- A lid for the service opening in the barrel of a robot's wrist; it comes off to reach the joint's driver.
- Datum: the barrel's flat end face, z = 0, on the barrel's axis.
- Opening: 38 across. The barrel is 62 across, its edge rounded to a radius of 5.
- Two M3 threads, 7 deep, 47 mm apart through the axis.
- Screws: M3 × 8 button heads, 5.7 across and 1.65 high, which should not stand proud.
- Nothing inside comes within 5 mm of the end face.
- Takes knocks against tables; no working load. Painted white to match the arm.
- Needed: ten a year.

Ten lids a year with no load don't justify a tool, so they are printed in resin and painted.

The lid is 57 mm across and overlaps the opening by 9.5 mm all round. It rises to 7 mm in the middle with a soft crown and a rounded rim, so that it slides off a table edge. A hollow 3 mm deep underneath saves resin and leaves 4 mm in the middle.

The screws bear 3 mm above the barrel's face, which gives 5 mm of thread. Their heads end at 4.65 mm, below the crown. The barrel's threads fix where the screws go. The 6.4 mm recesses for the heads stay inside the rounded rim there, with 1.8 mm of resin outside them at their floor.

CAD program (CadQuery, mm):

```python
"""Wrist cap."""

import math
import cadquery as cq

CLEAR = {2.5: 2.9, 3: 3.4, 4: 4.5, 5: 5.5, 6: 6.6, 8: 9}
tube = 60
hatch = 38

r = tube / 2 - 1.5

# The crown slopes from the rim up to the flat top, with both corners rounded.
slope = math.atan2(7 - 5, r / 2)
rim = 2.5 * math.tan((math.pi / 2 - slope) / 2)
crown = 80 * math.tan(slope / 2)

part = (
    cq.Workplane("XZ")
    .moveTo(0, 3)
    .lineTo(hatch / 2 - 5, 3)
    .lineTo(hatch / 2 - 2, 0)
    .lineTo(r, 0)
    .lineTo(r, 5 - rim)
    .tangentArcPoint((r - rim * math.cos(slope), 5 + rim * math.sin(slope)), relative=False)
    .lineTo(r / 2 + crown * math.cos(slope), 7 - crown * math.sin(slope))
    .tangentArcPoint((r / 2 - crown, 7), relative=False)
    .lineTo(0, 7)
    .close()
    .revolve(360, (0, 0), (0, 1))
)

cap_spots = [(0, (hatch + 9) / 2), (0, -(hatch + 9) / 2)]
part = (
    part.copyWorkplane(cq.Workplane("XY", origin=(0, 0, 7)))
    .pushPoints(cap_spots)
    .cboreHole(CLEAR[3], 6.4, 4)
)

result = part
```
